A prosthetic knee needs a quiet end to its bend at 124°. Two aluminium lugs of the knee head swing down toward a bridge in the shin frame, and this piece must meet them. Taking the knee axis as datum, the bridge's rear face lies 13.5 mm in front of it and runs from 26 to 46 mm below it, 41 mm wide. At 124° the lugs' flat faces lie parallel to the bridge, 8.5 mm in front of the axis and as far as 43 mm from it. They cover 6.2 to 15.5 mm on each side of the middle. A metal stop takes over half a degree later. Sitting back on the folded leg puts up to 100 N m on the knee. Two M3 screws that hold a cover in front pass through the bridge 36.5 mm below the axis, 10 mm either side of the middle, and may be used. 2,000 a year.

The gap fixes the thickness at 5 mm, a stock size of acetal sheet. Acetal is quiet against aluminium and stiff enough not to creep into the gap. I cut a block of 32 × 13 mm, wide enough to cover both lugs, and set it 30 to 43 mm below the axis, as far out as the lugs reach, because a long lever lowers the force. At 36.5 mm, 100 N m becomes 2.7 kN.

The cover's two screws hold the block as well, which saves fasteners. Their heads fall right under the lugs, so they are countersunk and sunk another 1.2 mm. The metal stop takes over after half a degree, which is 0.3 mm here, so the lugs cannot reach the steel. About 130 mm² of acetal remain in contact, which gives 21 MPa, well under what acetal bears. A moulding tool would gain nothing on so plain a shape; sheet needs only the outline and two countersinks.

The part in build123d (millimetres):

```python
"""Bending stop.

The origin is the middle of the face that lies on the bridge, 36.5 mm below the knee axis and 13.5 mm in front of it. z points back, toward the lugs.
"""

from build123d import *

STOP_W, STOP_T, STOP_H, STOP_SCREW, STOP_SCREW_SUNK = 32, 5, 13, (10, -36.5), 1.2
UP = (Align.CENTER, Align.CENTER, Align.MIN)


def stop_outline():
    with BuildSketch() as stop:
        RectangleRounded(STOP_W, STOP_H, 2)
    return stop.sketch


with BuildPart() as stop:
    extrude(stop_outline(), STOP_T)
    with Locations(*[(k * STOP_SCREW[0], 0, STOP_T - STOP_SCREW_SUNK) for k in (1, -1)]):  # the lugs meet the acetal, never the screws
        CounterSinkHole(1.7, 3.4, counter_sink_angle=90)
        Cylinder(3.4, STOP_T, align=UP, mode=Mode.SUBTRACT)

result = stop.part
```
